When a drone lands hard, its legs try to spread. Their two plastic sockets meet under the fuselage and must be held together at the bottom, on the front and on the back.

- Each socket offers a flat bar 14 mm high and 6 mm thick, reaching 47 mm outward from the middle.
- M4 bolts pass through at 11 and 26 mm to each side of the middle, at half height. Their heads and nuts are 7 to 8 mm across.
- This part lies flat on the bars, one on each face, and shares the bolts with its twin.
- Pull: 470 N on each.
- It gets wet and muddy, and it is seen.
- Two per aircraft, 1,200 a year.

A straight pull between four bolts asks for a flat strap. It is laser-cut from 2 mm 6061 sheet and anodised against mud and water.

It is 13 mm wide, just inside the bar's 14 mm, and 66 mm long, which leaves 5 mm of metal beyond the outer holes. At a bolt hole the section is (13 − 4.1) × 2 = 17.8 mm², so 470 N gives 26 MPa, about a tenth of the alloy's yield. The two bolts on each side share the pull, and each presses on its hole with 29 MPa. Thinner sheet would hold too, but 2 mm keeps the strap stiff under the bolt heads.

The holes are 4.1 mm. Slack here would let the legs spread before the strap takes hold, so they are drilled in a jig rather than left as the laser cuts them. The corners have a 4 mm radius, so that they do not catch hands or grass.

The part in CadQuery (millimetres):

```python
"""Leg tie."""

import cadquery as cq

M4_CLOSE = 4.1
TIE = (66, 13)
TIE_R = 4
TIE_T = 2
TIE_BOLTS = [(-26, 0), (-11, 0), (11, 0), (26, 0)]

result = (
    cq.Workplane("XY")
    .rect(*TIE)
    .extrude(TIE_T)
    .edges("|Z")
    .fillet(TIE_R)
    .pushPoints(TIE_BOLTS)
    .circle(M4_CLOSE / 2)
    .cutThruAll()
)
```
